The output of this servomotor wears where it enters the arm's gear, so the toothed end is a separate part on a plain shaft. Distances are in mm from its end toward the motor.

- Shaft: 16 h6, reaching 32.5 in, with a 5 mm cross hole at 26.5 for a 20 mm long grooved pin.
- The end at 0 meets a collar's hub of 22.5 diameter.
- Tip at 67.5. The gear's hub is broached to suit the teeth; it takes up to 18 mm over them and needs at least 12 mm of full teeth.
- An M5 screw in the tip holds that hub.
- Loads: 2.9 N m in both directions, 98 N across the teeth, 49 N along. Up to 4,000 rpm, in gear oil.
- A fitter must be able to change it on site.
- Volume: 5,000 a year.

Reversing torque on small teeth asks for a tough steel, so I take 42CrMo4 as heat-treated bar. It is turned, then hobbed, with no hardening afterwards to distort it.

The sleeve is 21.5 mm outside and 35.5 long, which leaves 2.75 mm of wall round the shaft. Its socket is 33 deep, so the shaft never touches bottom. The cross hole goes right through, and the pin can be driven out. At peak torque each of its shear faces carries 2.9 / 0.016 = 181 N, 9 MPa.

A cone with a 1.5 mm blend leads down to a 14.6 mm neck. There are 36 involute teeth of module 0.4 with 25° flanks, 15.84 mm over the tips. They fade into the neck over 5 mm, and about 15 mm stay at full height. If only nine of them carry, the flanks see about 4 MPa. The root is 14 mm, so torsion is only 5 MPa, even with the M5 thread inside.

The part in FreeCAD (millimetres):

```python
"""Spline adapter. Its z points away from the motor, from 0 at the end toward it, and the cross hole lies along x.

Names that end in _AT count from the motor's flange face instead, negative toward the tip; there the adapter starts at -22.5.
"""

import math
import FreeCAD as App
import Part
from FreeCAD import Vector

CHAMFER = 0.4
COLLAR_AT = -4
COLLAR_STEPS = ((69, 9), (61, 6.5), (22.5, 3))  # diameter and length, from the flange outward
COLLAR_L = sum(length for _, length in COLLAR_STEPS)
SLEEVE_D, SLEEVE_AT, SLEEVE_L, CONE_L, CONE_BLEND = 21.5, COLLAR_AT - COLLAR_L, 35.5, 4, 1.5
TIP_AT = -90
ADAPTER_L = SLEEVE_AT - TIP_AT
TEETH, MODULE, SHIFT, SPLINE_L = 36, 0.4, 0.8, 20
NECK_D, FADE_L = 14.6, 5  # the teeth fade into a neck that lies 0.6 under their tips
PRESSURE_ANGLE = 25  # a serration's flanks lean more
SPLINE_D = MODULE * (TEETH + 2 + 2 * SHIFT)
END_THREAD, END_DRILLED, END_SINK = 10, 13, 6.5  # M5
PIN_AT = -49
PIN_D = 5
PIN_SINK = 5.8
SOCKET_DEPTH = 33
SHAFT_D = 16
Z = Vector(0, 0, 1)


def tan(angle):
    return math.tan(math.radians(angle))


def polar(radius, angle):
    return Vector(radius * math.cos(math.radians(angle)), radius * math.sin(math.radians(angle)), 0)


def half_section(*points):
    """A face of (radius, z) points, to revolve about z."""
    corners = [Vector(r, 0, z) for r, z in points]
    return Part.Face(Part.makePolygon(corners + corners[:1]))


def drilled(d, depth, thread=0.0, thread_depth=0.0):
    """Half section of a blind hole down from z = 0, with its drill point and its thread."""
    mouth = [(thread / 2, 0), (thread / 2, -thread_depth), (d / 2, -thread_depth)] if thread else [(d / 2, 0)]
    return half_section((0, 0), *mouth, (d / 2, -depth), (0, -depth - d / 2 / tan(70)))


def turned(section):
    return section.revolve(Vector(), Z, 360)


NECK_END = ADAPTER_L - SPLINE_L
ADAPTER_PROFILE = [(SLEEVE_D / 2 - CHAMFER, 0), (SLEEVE_D / 2, CHAMFER), (SLEEVE_D / 2, SLEEVE_L), (NECK_D / 2, SLEEVE_L + CONE_L), (NECK_D / 2, NECK_END),
                   (SPLINE_D / 2, NECK_END + FADE_L), (SPLINE_D / 2, ADAPTER_L - 0.3), (SPLINE_D / 2 - 0.3, ADAPTER_L)]


def tooth_gap():
    """The gap between two involute teeth, on +x."""
    pitch, angle = MODULE * TEETH / 2, math.radians(PRESSURE_ANGLE)
    involute = lambda a: math.tan(a) - a
    half = lambda r: math.degrees((math.pi / 2 - 2 * SHIFT * math.tan(angle)) / TEETH - involute(angle) + involute(math.acos(pitch * math.cos(angle) / r)))
    radii = [pitch + (SHIFT + k) * MODULE for k in (-1.25, 0, 1.1)]
    left = [polar(r, half(r)) for r in radii]
    right = [polar(r, -half(r)) for r in radii]
    return Part.Face(Part.Wire([
        Part.Arc(*left).toShape(),
        Part.LineSegment(left[2], right[2]).toShape(),
        Part.Arc(*right).toShape(),
        Part.LineSegment(right[0], left[0]).toShape(),
    ]))


bore, pin = SHAFT_D / 2, SLEEVE_AT - PIN_AT
gap = tooth_gap().extrude(Vector(0, 0, SPLINE_L)).translated(Vector(0, 0, NECK_END))

adapter = turned(half_section((0, SOCKET_DEPTH), (bore, SOCKET_DEPTH), (bore, CHAMFER), (bore + CHAMFER, 0), *ADAPTER_PROFILE,
                              (END_SINK / 2, ADAPTER_L), (0, ADAPTER_L - END_SINK / 2)))
adapter = adapter.rotated(Vector(), Z, 90 - 180 / TEETH)  # the seam lies in a tooth gap, clear of the cross hole
adapter = adapter.makeFillet(CONE_BLEND, [e for e in adapter.Edges
                                          if isinstance(e.Curve, Part.Circle) and abs(e.CenterOfMass.z - SLEEVE_L - CONE_L) < 0.1])
adapter = adapter.cut(turned(drilled(4.2, END_DRILLED, 5, END_THREAD)).translated(Vector(0, 0, ADAPTER_L)))
adapter = adapter.cut([gap.rotated(Vector(), Z, (i + 0.5) * 360 / TEETH) for i in range(TEETH)])

# the cross hole and its countersink start 1 outside the sleeve
mouth = Vector(SLEEVE_D / 2 + 1, 0, pin)
adapter = adapter.cut(Part.makeCylinder(PIN_D / 2, SLEEVE_D + 2, mouth, Vector(-1, 0, 0)))
adapter = adapter.cut(Part.makeCone(PIN_SINK / 2 + 1, 0, PIN_SINK / 2 + 1, mouth, Vector(-1, 0, 0)))

result = adapter
Part.show(result)
```
